An operator lifts this plate, with a product's nest on it, on and off a bonding machine's slide. Sizes are in mm from its centre, seen from above.

- It lies flat on a fixture base. Two pins, 9 high, at (−120, −118) and (120, 100) enter hardened bushes, 12 outside and 10 long.
- Handles fasten to side faces at x ±130 by M4 at y ±60. Room front to back: from y −150 to 142, where a hose fitting stands behind the base.
- The nest's axes are turned 10° anticlockwise about (−6, 16). In those axes:
  - M5 screws from below at (±70, 0), (±108, −100), (±108, −30), (70, 38.5) and (88, 38.5)
  - a quartz block, 36 × 12, centred at (20, −11), its foot 3 deep
  - a vacuum passage at (35, 7)
- The press puts 500 N on the quartz block.
- Loaded mass is at most 5 kg. One per machine, 60 a year.

Weight matters because the plate is lifted by hand, and it needs no bending strength of its own while it lies on the base. I make it 260 × 270 × 12 mm in 6061-T6, about 2.3 kg, milled and anodised against wear from handling.

Twelve millimetres holds the 10 mm bushes completely. It also lets the M5 heads sink 5.5 mm into the underside, so that nothing keeps the plate off its base, with 6.5 mm left under each head. The bush seats are reamed to 11.98 mm for a press fit and have a lead-in.

The quartz block stands in a pocket 3 mm deep and 0.2 mm larger each way. Nine millimetres of metal remain below it, and 500 N over 36 × 12 mm is only 1.2 MPa. A 4.5 mm hole passes the vacuum. The handle threads, at mid-height of the side faces, are drilled in a jig; the front right one meets a counterbore 8 mm in.

The part in FreeCAD (millimetres):

```python
"""Carrier."""

import FreeCAD as App
import Part
from FreeCAD import Vector

UP = Vector(0, 0, 1)
DOWN = Vector(0, 0, -1)
RIGHT = Vector(1, 0, 0)
PITCH = {3: 0.5, 4: 0.7, 5: 0.8, 6: 1, 8: 1.25, 10: 1.5, 12: 1.75}
CLEAR = {3: 3.4, 4: 4.5, 5: 5.5, 6: 6.6, 8: 9, 10: 11}
CAP_HEAD = {3: 5.5, 4: 7, 5: 8.5, 6: 10, 8: 13, 10: 16}  # ISO 4762
DOWEL_SEAT = {6: 5.98, 8: 7.98, 12: 11.98}  # reamed for an m6 pin or bush, 0.01 to 0.035 tight
LEAD_IN = 0.5
FIXTURE_W = 260
FIXTURE_D = 270
CARRIER_T = 12
PIN_AT = [(-120, -118), (120, 100)]
JIG_BUSH = (8.02, 12, 10)
NEST_TURN = 10
NEST_AT = (-6, 16)
NEST = (194, 62, 32)
CHEEK_T = 22
NEST_SCREW_X = 70
CHEEK_SCREW_Y = (-100, -30)
SUCTION_X = (22, 35, 48)
SUCTION_Y = 7
ANVIL = (36, 12)
ANVIL_AT = (20, -11)
ANVIL_SEAT = 3
CORNER, CORNER_SCREW_X = (36, 15, 38), 9
STRIP_SCREW_Y = 60


def both(value):
    return (-value, value)


def grid(xs, ys, zs):
    """Every point that the coordinates give; each is one number or several."""
    xs, ys, zs = (v if isinstance(v, (tuple, list, range)) else (v,) for v in (xs, ys, zs))
    return [Vector(x, y, z) for x in xs for y in ys for z in zs]


def level(points, z):
    return [Vector(x, y, z) for x, y in points]


def around(centres, offsets):
    return [c + o for c in centres for o in offsets]


def block(xs, ys, zs, r=0):
    """A rectangle, with corner radius r, extruded along z."""
    (x0, x1), (y0, y1), (z0, z1) = sorted(xs), sorted(ys), sorted(zs)
    box = Part.makeBox(x1 - x0, y1 - y0, z1 - z0, Vector(x0, y0, z0))
    if not r:
        return box
    upright = [e for e in box.Edges if e.BoundBox.XLength < 0.001 and e.BoundBox.YLength < 0.001]
    return box.makeFillet(r, upright)


def windows(body, size, points, depth, r=0, way=DOWN, across=RIGHT):
    """Rectangular openings, size[0] along across, cut from the points along way."""
    turn = App.Rotation(across, way.cross(across), way, "ZXY")
    for p in points:
        opening = block(both(size[0] / 2), both(size[1] / 2), (0, depth), r)
        opening.Placement = App.Placement(p, turn)
        body = body.cut(opening)
    return body


def drill(body, d, points, way, depth):
    for p in points:
        body = body.cut(Part.makeCylinder(d / 2, depth, p, way))
    return body


def tap(body, d, points, way, depth):
    """Blind threads, with the tap drill three pitches deeper."""
    body = drill(body, d, points, way, depth)
    return drill(body, round(d - PITCH[d], 1), points, way, depth + 3 * PITCH[d])


def counterbore(body, d, points, way, depth, sunk=None):
    body = drill(body, CLEAR[d], points, way, depth)
    return drill(body, CAP_HEAD[d] + 1, points, way, sunk or d + 0.5)


def countersink(body, d, mouth, points, way, depth):
    body = drill(body, d, points, way, depth)
    for p in points:
        body = body.cut(Part.makeCone(mouth / 2, d / 2, (mouth - d) / 2, p, way))
    return body


def seat(body, d, points, way, depth):
    """A hole with its lead-in."""
    return countersink(body, d, d + 2 * LEAD_IN, points, way, depth)


def on_nest(points):
    """Points of the nest, which stands turned, as seen from the carrier's middle."""
    nest = App.Placement(Vector(*NEST_AT, 0), App.Rotation(UP, NEST_TURN))
    return [nest.multVec(p) for p in points]


SUCTION, ANVIL_PLACE = on_nest(level([(SUCTION_X[1], SUCTION_Y), ANVIL_AT], 0))
CHEEK_X = (NEST[0] + CHEEK_T) / 2
CORNER_AT = Vector((NEST[0] - CORNER[0]) / 2, (NEST[1] + CORNER[1]) / 2, 0)
NEST_SCREWS = on_nest(grid(both(NEST_SCREW_X), 0, 0) + grid(both(CHEEK_X), CHEEK_SCREW_Y, 0) + around([CORNER_AT], grid(both(CORNER_SCREW_X), 0, 0)))

p = block(both(FIXTURE_W / 2), both(FIXTURE_D / 2), (0, CARRIER_T), 1)
p = seat(p, DOWEL_SEAT[JIG_BUSH[1]], level(PIN_AT, 0), UP, CARRIER_T)
p = windows(p, [size + 0.2 for size in ANVIL], [ANVIL_PLACE + Vector(0, 0, CARRIER_T)], ANVIL_SEAT, 3.5, across=App.Rotation(UP, NEST_TURN).multVec(RIGHT))
p = counterbore(p, 5, NEST_SCREWS, UP, CARRIER_T)
p = drill(p, 4.5, [SUCTION], UP, CARRIER_T)
for s in both(1):
    p = tap(p, 4, grid(s * FIXTURE_W / 2, both(STRIP_SCREW_Y), CARRIER_T / 2), Vector(-s, 0, 0), 9)

result = p
Part.show(result)
```
